A cabinet door is watched by a magnetic safety switch: a sensor on the frame and a coded magnet on the door, in identical cases. This part is the seat for either one, so each machine needs two and the year's need is 240.

Datum: middle of the seat face, x along the case.

- The case has a foot 36 x 14 mm and 5 mm thick, with screw holes for M4 at x = ±11. The screws are 10 mm long.
- On the frame, the part is held only along one long side, against the flat of a steel tube 14 mm from the datum.
- On the door, it lies flat on the inside of a 1.5 mm steel sheet, which is painted later. No screw may reach that sheet.
- The case weighs 25 g. The door may be slammed.
- The case must be replaceable with a hex key from the seat side.

The case is screwed from one side only, so the seat itself needs threads. On the door the 10 mm screws must not reach the sheet. Past the 5 mm foot they go 5 mm deep, so a 6 mm plate leaves 1 mm.

The same 6 mm gives an edge thick enough to weld to the tube. The plate is 28 mm wide, which puts that edge 14 mm from the middle, right at the tube's face. It is 40 mm long, 2 mm more than the case at each end.

S235 welds to both tube and door. The plate is laser-cut, and its two M4 holes are drilled and tapped right through. Corners are rounded to 2 mm and the piece is tumbled, because hands reach past it.

It is symmetrical, so one piece serves the frame and the door.

The part in OpenSCAD (millimetres):

```openscad
// Switch pad.

$fn = 96;

LUG_T = 6;
SWITCH_PAD_W = 28;
SWITCH_PITCH = 22;
eps = 0.01;

// A rectangle with round corners, extruded.
module slab(w, h, r, z0, z1) {
    translate([0, 0, z0])
        linear_extrude(z1 - z0)
            offset(r)
                square([w - 2 * r, h - 2 * r], center = true);
}

difference() {
    slab(SWITCH_PITCH + 18, SWITCH_PAD_W, 2, -LUG_T, 0);
    for (x = [-SWITCH_PITCH / 2, SWITCH_PITCH / 2])
        translate([x, 0, -LUG_T - eps])
            cylinder(d = 4, h = LUG_T + 2 * eps);
}
```
